The underside of a robot's electronics cabinet must be closed against radio fields around 1.3 GHz (half wave 115 mm). Positions are from its middle: x across, y along.
- It is welded under a frame of 617 × 997 mm and ends flush with it. Covers fit closely round the frame; their corners have an inside radius of 28.5 mm.
- Four legs carry the cabinet at x ±225, y ±310 mm. Each has a 48 mm square top with an M10 thread. Frame beams 40 mm wide lie right above, and the screws clamp beam and leg together through this part.
- Welding can leave the legs 2 mm out of place.
- Cable bundles up to 30 mm thick go down at x 226, y ±230 mm, with edge protection.
- No equipment stands on it.
- 20 a year.

The part is a shield more than a floor. The cabinet's weight goes from beam to leg and only squeezes the sheet between them. So 1.5 mm DC01 is enough; it welds to the frame and is cut by laser in one pass, without bends.

The outline is 617 × 997 mm. Its corners have a radius of 29.5 mm, a little more than the covers' 28.5, so they clear the bends by about 0.4 mm.

The leg holes are 15 mm. Round an M10 screw that leaves 2.5 mm in every direction, enough for legs that are 2 mm out.

The cables don't pass as whole bundles. A 40 mm hole would take a 30 mm bundle with a rubber grommet, and is about a third of the half wave across, far better than one long slot. But it doesn't close the floor: at 1.3 GHz even an empty 40 mm hole holds back only about 9 dB (20 log 115/40), and unscreened leads carry the field straight through. So each bundle fans out over a group of small holes, one for each cable. A metal fitting fills each hole and keeps the cable off the edge.

The six signal cables, four in front and two at the rear, are 4 to 5 mm thick and take M12 EMC glands in 12.5 mm holes, which join the cable's screen all round to bare metal. The four power leads have no screen: two feed the wheel drive in front, two come from the battery at the rear. Each ends on a feedthrough filter in a 20.5 mm hole, for an M20 neck. All four filters are for 100 A, as the battery's own fuse is 80 A. Necks differ from make to make, so the filter is picked before the sheet is cut.

The outer filters sit at y ±265 mm. Their nuts, 30 mm across the flats and about 35 mm over the corners, reach 282 mm, and the legs' tops begin at 286 mm, or at 284 mm where a leg is 2 mm out. Both faces stay free of paint round the holes, 22 mm across at the glands and 36 mm at the filters, or the fittings would not bond.

The wiring's designer is asked for three things: screens on all six signal cables, with the 3 mm brake release lead changed to a screened one of 4 mm; power leads parted at the sheet, with ring terminals; and insulating boots on the filters' studs, since the battery's side stays live. The fittings and the power leads' lower halves go on before the cabinet is set on its legs, while the underside can still be reached.

CAD program (build123d, mm):

```python
"""Cabinet floor."""

from build123d import *

WIDTH, LENGTH, CORNER = 620, 1000, 30
SKIN = 1.5
RISER_X = 225
RISER_Y = 310
RISER_HOLE = 15
FILTER_X, FILTER_Y, FILTER_HOLE = 226, (-265, -225, 225, 265), 20.5  # feedthrough filters with an M20 neck, for the power leads
GLAND_X, GLAND_Y, GLAND_HOLE = (214, 238), (-195, -170, 195), 12.5  # M12 EMC glands, for the screened signal cables
# No paint round these holes, on both faces: 36 across at the filters, 22 at the glands
DOWN = (Align.CENTER, Align.CENTER, Align.MAX)


def drill(d, depth):
    """A hole down from each active location."""
    Cylinder(d / 2, depth, align=DOWN, mode=Mode.SUBTRACT)


def four(x, y):
    return [(sx * x, sy * y) for sx in (-1, 1) for sy in (-1, 1)]


def flat(sketch, thickness, holes=()):
    """A flat cut piece; holes: x, y, diameter."""
    with BuildPart() as plate:
        extrude(sketch, thickness, dir=(0, 0, 1))
        for x, y, d in holes:
            with Locations((x, y, thickness)):
                drill(d, thickness)
    return plate.part


plan = RectangleRounded(WIDTH - 2 * SKIN, LENGTH - 2 * SKIN, CORNER - SKIN + 1)

result = flat(plan, SKIN, [(x, y, RISER_HOLE) for x, y in four(RISER_X, RISER_Y)] + [(FILTER_X, y, FILTER_HOLE) for y in FILTER_Y]
              + [(x, y, GLAND_HOLE) for x in GLAND_X for y in GLAND_Y])
```
